You're designing a screw that carries a spring-loaded key deep inside a chuck and draws it back when slackened. It lies on a radius; distances are from the spindle axis.

The chuck's rim is at 93.5. From there the hole is 11 mm wide and 7 deep, with a 118° drilled floor, then M8 down to 73, then 6.75 mm. The key has a 3.7 mm socket from 40 down to 31.5, and a 3.2 mm cross eye centred at 36 for a 1.5 mm pin. In the locked position the pin must lie against the outer side of that eye. The key's spring, 4.2 mm inside, stands on the key at 40 and needs a seat at 52.

Users have a 4 mm hex key. The screw has to tighten fully without pressing on the key, and nothing may stand proud at 3,500 rpm. 400 a year.

If the screw tightened on its tip it would jam the key, so it tightens under its head. The underside is a cone that matches the drilled floor, and the hole needs no flat-bottomed cut. The head is 10 mm across and 5 high, and its top lies 2.3 mm below the rim.

Below the head come an undercut and 8.5 mm of M8 thread. A 6.2 mm stem then passes freely through the 6.75 mm hole and ends in a shoulder at radius 52, the spring's seat. The last 18 mm are 3.5 mm thick and go through the spring into the key. The cross hole sits 3 mm from the end, at radius 36.85, which puts the pin on the outer side of the eye.

Each turn out draws the key back 1.25 mm. The screw is turned from 42CrMo4 bar, with the socket drilled and broached and the tip drilled for its pin.

CAD program (OpenSCAD, mm):

```openscad
// Lock screw. Its axis is Z, with the tip at z = 0, which lies 33.85 from the spindle axis, and the head outward at the top.

$fn = 96;
eps = 0.01;

BREAK = 0.3;  // small edges, and the mouths of tapped and reamed holes
EDGE = 0.5;  // edges and lead-ins of fits
DRILL_POINT = 118;
FLANGE_D = 187;
KEYWAY_R = 22.4;
LOCK_SINK_D = 11;
LOCK_SINK_DEPTH = 7;
LOCK_HEAD_D = 10;
LOCK_HEAD_H = 5;
LOCK_KEY = 4;
LOCK_KEY_DEPTH = 3;
LOCK_SOCKET = LOCK_KEY + 0.05;
CHIP_ROOM = 0.5;
LOCK_THREAD_L = 8.5;
LOCK_NECK_D = 6.2;
LOCK_NECK_W = 2;
LOCK_STEM_D = 6.2;
LOCK_STEM_BREAK = 0.2;
LOCK_TIP_D = 3.5;
LOCK_CENTRE_D = 1.6;
LOCK_PIN_D = 1.5;
LOCK_PIN_INSET = 3;
INSERT_L = 17.5;
INSERT_TIP_R = KEYWAY_R + 0.1;
INSERT_EYE_D = 3.2;  // the cross pin floats in it
INSERT_EYE_INSET = 4;
INSERT_FLOAT = INSERT_EYE_D - LOCK_PIN_D;
KEY_SPRING_L = 12;
LOCK_TAP_D = 8;

// Length of a twist drill's point.
function point_length(d) = d / 2 / tan(DRILL_POINT / 2);

INSERT_BACK_R = INSERT_TIP_R + INSERT_L;
LOCK_PIN_R = INSERT_BACK_R - INSERT_EYE_INSET + INSERT_FLOAT / 2;
LOCK_TIP_R = LOCK_PIN_R - LOCK_PIN_INSET;
LOCK_STEM_R = INSERT_BACK_R + KEY_SPRING_L;
LOCK_HEAD_R = FLANGE_D / 2 - LOCK_SINK_DEPTH - point_length(LOCK_SINK_D - LOCK_HEAD_D);
LOCK_TOP_R = LOCK_HEAD_R + LOCK_HEAD_H;
LOCK_SEAT_R = LOCK_HEAD_R - point_length(LOCK_HEAD_D - LOCK_TAP_D);
LOCK_NECK_R = LOCK_SEAT_R - LOCK_NECK_W;
LOCK_THREAD_R = LOCK_NECK_R - LOCK_THREAD_L;

top = LOCK_TOP_R - LOCK_TIP_R;

// Half section of the screw, with its stations measured from the spindle axis.
module lock_screw_section() {
    polygon([
        [0, LOCK_TIP_R],
        [LOCK_TIP_D / 2 - BREAK, LOCK_TIP_R],
        [LOCK_TIP_D / 2, LOCK_TIP_R + BREAK],
        [LOCK_TIP_D / 2, LOCK_STEM_R],
        [LOCK_STEM_D / 2 - LOCK_STEM_BREAK, LOCK_STEM_R],
        [LOCK_STEM_D / 2, LOCK_STEM_R + LOCK_STEM_BREAK],
        [LOCK_STEM_D / 2, LOCK_THREAD_R - 1],
        [LOCK_TAP_D / 2, LOCK_THREAD_R],
        [LOCK_TAP_D / 2, LOCK_NECK_R],
        [LOCK_NECK_D / 2, LOCK_NECK_R],
        [LOCK_NECK_D / 2, LOCK_SEAT_R],
        [LOCK_TAP_D / 2, LOCK_SEAT_R],
        [LOCK_HEAD_D / 2, LOCK_HEAD_R],
        [LOCK_HEAD_D / 2, LOCK_TOP_R - EDGE],
        [LOCK_HEAD_D / 2 - EDGE, LOCK_TOP_R],
        [0, LOCK_TOP_R]
    ]);
}

// The room of a hole that goes down from z = 0 and ends in a drill's point.
module bore_tool(d, depth) {
    rotate_extrude()
        polygon([
            [0, -depth - point_length(d)],
            [d / 2, -depth],
            [d / 2, eps],
            [0, eps]
        ]);
}

module hexagon(across_flats) {
    circle(r = across_flats / 2 / cos(30), $fn = 6);
}

// A 60 degree centre in the face at z = 0.
module centre_tool(d) {
    translate([0, 0, -eps])
        cylinder(r1 = d / 2 + eps * tan(30), r2 = 0, h = d / 2 / tan(30) + eps);
}

difference() {
    rotate_extrude()
        translate([0, -LOCK_TIP_R])
            lock_screw_section();

    // Hexagon socket, with room for chips under the key
    translate([0, 0, top])
        bore_tool(LOCK_KEY, LOCK_KEY_DEPTH + CHIP_ROOM);
    translate([0, 0, top - LOCK_KEY_DEPTH])
        linear_extrude(LOCK_KEY_DEPTH + eps)
            hexagon(LOCK_SOCKET);

    centre_tool(LOCK_CENTRE_D);

    // Cross pin hole
    translate([0, 0, LOCK_PIN_INSET])
        rotate([0, 90, 0])
            cylinder(d = LOCK_PIN_D, h = LOCK_TIP_D + 2, center = true);
}
```
